Two toothed pulleys in a robot arm are plain cylinders from which a belt could walk off. Each needs a guide on both faces.

- Pulleys: 68 mm over the teeth; the belt's back lies 1.1 mm above them.
- Fixing: six places for M4 screws on a 48 mm circle in each pulley.
- One pulley sits on a nut with a 38 mm spigot, which passes through the guide. That guide is clamped between nut and pulley, so the drive's torque, up to 2.9 N m, passes through it. The other pulley has a 24 mm hub on one face; into its other face reaches a fixed 35 mm bearing boss, through the guide.
- The first pulley turns inside a 78 mm bore, with 2 mm of height free above the guide.
- The belt only brushes the guides; it runs in both directions.
- Four to a robot, so 2,400 a year, and cheap.

At 2,400 a year, flanges turned in one piece with the pulleys would waste bar and prevent cutting them from long toothed stock. A separate flat ring costs little: 1 mm 5052 sheet, laser-cut, and tumbled to take off the edge that the belt touches.

The outside is 74 mm. That stands 3 mm above the teeth and 1.9 mm above the belt's back, and still clears the 78 mm bore by 2 mm all round.

The 38.3 mm bore slips over the nut's spigot and passes the 24 mm hub easily, and it clears the fixed 35 mm boss by 1.65 mm all round, so one ring serves all four places. Six 4.5 mm holes on the 48 mm circle match both pulleys. The belt gives only a light side push, and the screws hold the ring flat on the pulley well inside its rim. The ring between nut and pulley also passes on the drive's 2.9 N m. That is 120 N at the screws' circle, which at a friction of 0.15 needs 800 N of clamping from the six M4 screws together, a small part of what they give.

The model, in FreeCAD:

```python
"""Small rim."""

import math
import FreeCAD as App
import Part
from FreeCAD import Vector

DOWN = Vector(0, 0, -1)
CLEAR = {3: 3.4, 4: 4.5, 5: 5.5, 6: 6.6, 8: 9, 10: 11}
CORD_HEIGHT = {3: 0.38, 5: 0.48}  # of the pitch circle over the teeth: S3M and S5M, to JIS B 1857-2


class Pulley:
    """For an S3M or S5M belt."""

    def __init__(self, teeth, pitch):
        self.teeth = teeth
        self.pitch = pitch

    @property
    def d(self):
        """Over the teeth: the belt's cords lie outside it, on the pitch circle."""
        return round(self.teeth * self.pitch / math.pi - 2 * CORD_HEIGHT[self.pitch], 2)


def circle(d, count, z, start=0):
    return [Vector(d / 2 * math.cos(a), d / 2 * math.sin(a), z) for a in (math.radians(start + 360 * k / count) for k in range(count))]


J3_DRIVEN = Pulley(72, 3)
RIM_T = 1
RIM_RISE = 3
NUT_SPIGOT = 38
NUT_FACE_CIRCLE = 48


def face_holes(width):
    return [Part.makeCylinder(CLEAR[4] / 2, width, p, DOWN) for p in circle(NUT_FACE_CIRCLE, 6, width)]


def annulus(bore, d, height):
    return Part.makeCylinder(d / 2, height).cut(Part.makeCylinder(bore / 2, height))


def rim_blank(pulley):
    return annulus(NUT_SPIGOT + 0.3, 2 * round(pulley.d / 2 + RIM_RISE), RIM_T)


pulley = J3_DRIVEN

part = rim_blank(pulley)
part = part.cut(face_holes(RIM_T))

result = part
Part.show(result)
```
